Please design the spindle of a magnetic drill. Heights are from its lower face.

Tools and arbors fit a Morse 3 socket to DIN 228 (23.825 mm at the face, taper 1:19.922) and are driven out with a drift through the side. The casing's drift opening runs from 78 to 106.

On the spindle, from below:
- ball bearing 30 x 47 x 9, from 38 to 47, which takes the thrust
- shaft seal for 28 mm, from 106.5 to 111.5
- ball bearing 20 x 42 x 12, from 114 to 126
- gear, 20 mm bore, from 126 to 144, with a 6 x 6 x 16 key and a circlip above it

Another gear sweeps across at 148. Seal, upper bearing and gear are fitted from above. Loads are 2,500 N upward and 34 N·m, at up to 507 rpm. Annual need: 3,000.

Tools wear the socket and the seal wears its land, so the spindle is case-hardened 16MnCr5, turned and milled, with taper and seats ground last.

Diameters fall from the nose up: 34, 30, 28 and 20 mm. The lower bearing and the seal then slide freely to their own seats. The upper bearing shares the 20 mm neck with the gear, so it is pressed on over the gear's length as well; the gear then slides on. The step from 34 to 30 mm, at 38, passes the thrust to the lower bearing. A 20° lead-in starts that bearing, and a 30° one opens the seal's lip. The ground 28 mm land ends 0.6 mm above the seal.

The taper runs out into a 20.2 mm relief, which gives the grinding wheel room. About 4 mm of wall remains under the lower bearing. The drift slot is 8.2 mm wide, from 78 to 105, as the standard asks.

At the keyway, 16.5 mm of the 20 mm neck remains. Counted as a round shaft of that size, it sees 39 MPa of shear at 34 N·m. The top ends at 147, just under the passing gear.

The part in OpenSCAD (millimetres):

```openscad
// Spindle. Its lower face is at z = 78, so heights here are 78 more than in the brief; only MT3_DEPTH and MT3_SLOT count from that face.

$fn = 96;
eps = 0.01;

CENTRE_HOLE = 2.5;
SPINDLE_GEAR_Z = 204;
SPINDLE_GEAR_H = 18;
SPINDLE_KEY = [6, 16, 213];
LOWER_BEARING_Z = 116;
UPPER_BEARING_Z = 192;
MT3_D = 23.825;
MT3_TAPER = 19.922;
MT3_DEPTH = 84;
MT3_RELIEF = 20.2;
MT3_SLOT = [8.2, 78, 105];
SPINDLE_Z = 78;
SPINDLE_D = 34;
SPINDLE_TOP = 225;
EDGE = 0.5;

// A solid of revolution about Z from [diameter, z] points.
module turned(outline) {
    rotate_extrude()
        polygon([for (p = outline) [p[0] / 2, p[1]]]);
}

module ring(bore, outside, z0, z1) {
    turned([[bore, z0], [outside, z0], [outside, z1], [bore, z1]]);
}

module centre_hole(z) {
    translate([0, 0, z - CENTRE_HOLE])
        cylinder(h = CENTRE_HOLE + eps, r1 = 0, r2 = (CENTRE_HOLE + eps) * tan(30));
}

// A slot along y, length over its round ends.
module slot_2d(length, width) {
    hull()
        for (s = [-1, 1])
            translate([0, s * (length - width) / 2])
                circle(d = width);
}

// The key of a shaft of diameter d, from the floor of its keyway on the +x side; DIN 6885.
module make_key(d, key) {
    width = key[0];
    length = key[1];
    z = key[2];
    translate([d / 2 - width / 2 - 0.5, 0, z])
        rotate([90, 0, 90])
            linear_extrude(width)
                slot_2d(length, width);
}

// for the 61906, and a short one for the seal, so that the ground land passes the whole seal
bearing_lead = 1;
bearing_angle = 20;
seal_lead = 0.8;
seal_angle = 30;
bearing_end = LOWER_BEARING_Z + 12;
seal_end = UPPER_BEARING_Z - 0.5;
SPINDLE_OUTLINE = [
    [0, SPINDLE_Z],
    [SPINDLE_D - 2 * EDGE, SPINDLE_Z],
    [SPINDLE_D, SPINDLE_Z + EDGE],
    [SPINDLE_D, LOWER_BEARING_Z],
    [30, LOWER_BEARING_Z],
    [30, bearing_end - bearing_lead / tan(bearing_angle)],
    [30 - 2 * bearing_lead, bearing_end],
    [28, seal_end - seal_lead / tan(seal_angle)],
    [28 - 2 * seal_lead, seal_end],
    [20, seal_end],
    [20, SPINDLE_TOP - EDGE],
    [20 - 2 * EDGE, SPINDLE_TOP],
    [0, SPINDLE_TOP],
];
SOCKET = [
    [MT3_D, SPINDLE_Z],
    [MT3_RELIEF, SPINDLE_Z + (MT3_D - MT3_RELIEF) * MT3_TAPER],
    [MT3_RELIEF, SPINDLE_Z + MT3_DEPTH],
    [0, SPINDLE_Z + MT3_DEPTH + MT3_RELIEF / 2 / tan(70)],
];
SPINDLE_GROOVE = [19, SPINDLE_GEAR_Z + SPINDLE_GEAR_H, 1.3];  // DIN 471 circlip 20

module slot() {
    width = MT3_SLOT[0];
    start = MT3_SLOT[1];
    end = MT3_SLOT[2];
    translate([0, 0, SPINDLE_Z + (start + end) / 2])
        rotate([90, 0, 0])
            linear_extrude(2 * SPINDLE_D, center = true)
                slot_2d(end - start, width);
}

module spindle() {
    d = SPINDLE_GROOVE[0];
    z = SPINDLE_GROOVE[1];
    w = SPINDLE_GROOVE[2];
    difference() {
        turned(SPINDLE_OUTLINE);
        turned(concat([[0, SPINDLE_Z - eps], [MT3_D, SPINDLE_Z - eps]], SOCKET));
        ring(d, 21, z, z + w);
        make_key(20, SPINDLE_KEY);
        centre_hole(SPINDLE_TOP);
        slot();
    }
}

spindle();
```
